Each conductor of a vacuum feedthrough runs in an alumina tube, which has to be sealed into a thin stainless cap. This part joins the two. Distances run inward from the underside of the tube's head, which stands on this part.

- Cap: 0.8 mm thick, hole 4.5 mm, outer face at 1.0 mm.
- Tube: 3.1 mm diameter from 0 to 3.8 mm, then a 3.75 mm metallised shank.
- A live metal fitting begins at 7.5 mm; at least 2 mm of ceramic must stay bare before it.
- Stainless expands 17 ppm/K and alumina 8 ppm/K. The cap's squeeze must not reach the ceramic joint.
- Both joints are gas-tight at 1 bar, survive a 450 °C bake and carry 10 N inward.
- 12,000 a year.

Kovar expands nearly like alumina, so the ceramic joint itself stays quiet. What remains is the steel's squeeze, and a thin, free length of tube absorbs it.

The bore is 3.8 mm and the outside 4.45 mm, which gives 0.05 mm braze fits on both neighbours and a wall of 0.325 mm. Between the cap's inner face at 1.8 mm and the shank at 3.8 mm, 2 mm touch nothing. By thin-tube theory e^(−1.285 × 2/√(2.06 × 0.325)), or 4%, of the squeeze gets through.

The braze lap on the ceramic is 1.4 mm, over four wall thicknesses. The part ends at 5.2 mm and leaves 2.3 mm of ceramic bare. A flange, 5.4 mm across and 0.3 mm thick, rests on the cap, locates the part and takes the 10 N.

I turn and ream it from bar in one set-up, so both fits run true, and nickel plate it against the braze's silver.

The part in CadQuery (millimetres):

```python
"""Sleeve. Its flange lies on the cap's outside, and the insulator's head stands on its end, at Z = 0. Inward is -Z."""

import cadquery as cq

BRAZE_GAP = 0.05  # on the diameter of every brazed fit
WALL = 0.8
CAP_HOLE_D = 4.5
SEAL_BORE = 3.8
SEAL_D = CAP_HOLE_D - BRAZE_GAP
SLEEVE_PROUD = 1
SLEEVE_FLANGE_D = 5.4
SLEEVE_FLANGE_T = 0.3
SLEEVE_FREE = 2  # unbrazed wall between the two joints takes up the cap's expansion
SLEEVE_LAP = 1.4
WAIST_L = SLEEVE_PROUD + WALL + SLEEVE_FREE
SLEEVE_L = WAIST_L + SLEEVE_LAP

flange = (
    cq.Workplane("XY")
    .workplane(offset=-SLEEVE_PROUD)
    .circle(SLEEVE_FLANGE_D / 2)
    .extrude(SLEEVE_FLANGE_T)
)

sleeve = (
    cq.Workplane("XY")
    .circle(SEAL_D / 2)
    .extrude(-SLEEVE_L)
    .union(flange)
    .faces(">Z")
    .workplane()
    .hole(SEAL_BORE)
)

result = sleeve
```
